A flat strain wave gear in a wheel hub has a thin flexible band that floats 0.5 mm endways between its two end faces. Those faces are soft metal, so the band's edge needs something hard to run on at each end.

The band is 51 mm outside with a 0.5 mm wall. Round it sit two toothed rings, 70 mm outside and 51.2 mm inside, each in a 70 mm seat. One ring is held by six M3 screws and the other by eight M4, both on 60 mm circles. Your piece lies between ring and seat, and one design should serve both ends. The joint carries 34 N m by the screws' friction at 3 kN a screw. It runs in grease, and length is scarce. We build four wheels a year, so eight pieces.

The band's edge needs a hard, smooth and flat track, and hardened spring steel strip already has all three. I laser-cut it at 0.5 mm, so each end of the gear grows by only that much.

The outside is 69.4 mm, 0.3 mm clear of the seat all round. The 42 mm bore leaves 4 mm of track inside the band, so its edge can't run off.

To serve both ends, the washer has the holes of both rings on one 60 mm circle: eight of 4.5 mm and six of 3.4 mm. I turn the patterns so that two pairs coincide and the closest others keep 3.9 mm of metal between them. The holes end 2 mm outside the band.

The screws clamp the washer with its ring. Six at 3 kN, with a friction of 0.1 at 30 mm radius, hold 54 N m.

The model, in FreeCAD:

```python
"""Thrust washer. Hardened strip for the band's edge to run on; it has the holes of both splines, whose screws clamp it."""

import FreeCAD as App
import Part
from FreeCAD import Vector


def ring(radius, count, start=0):
    """A screw circle."""
    return [
        App.Rotation(Vector(0, 0, 1), start + 360 * k / count).multVec(Vector(radius, 0, 0))
        for k in range(count)
    ]


CLEARANCE = {2: 2.4, 2.5: 2.9, 3: 3.4, 4: 4.5, 5: 5.5, 6: 6.6, 8: 9}  # ISO 273 medium
OUTPUT_TURN = 10
OUTPUT_SCREWS = ring(30, 8, OUTPUT_TURN)
FLAT_GEAR_D = 70
THRUST_T, THRUST_BORE = 0.5, 42  # a hard washer on each side of the band
GEAR_SCREWS = ring(30, 6, 30)


def clear(shape, spots, screw, depth):
    for spot in spots:
        shape = shape.cut(Part.makeCylinder(CLEARANCE[screw] / 2, depth, spot))
    return shape


def seen_from(place, spots):
    """Spots of the product in the coordinates of the piece that stands at place."""
    return [place.inverse().multVec(spot) for spot in spots]


washer = Part.makeCylinder(FLAT_GEAR_D / 2 - 0.3, THRUST_T)
washer = washer.cut(Part.makeCylinder(THRUST_BORE / 2, THRUST_T))
washer = clear(washer, GEAR_SCREWS, 3, THRUST_T)
output_place = App.Placement(Vector(0, 0, 0), App.Rotation(Vector(0, 0, 1), OUTPUT_TURN))
washer = clear(washer, seen_from(output_place, OUTPUT_SCREWS), 4, THRUST_T)

result = washer.removeSplitter()
Part.show(result)
```
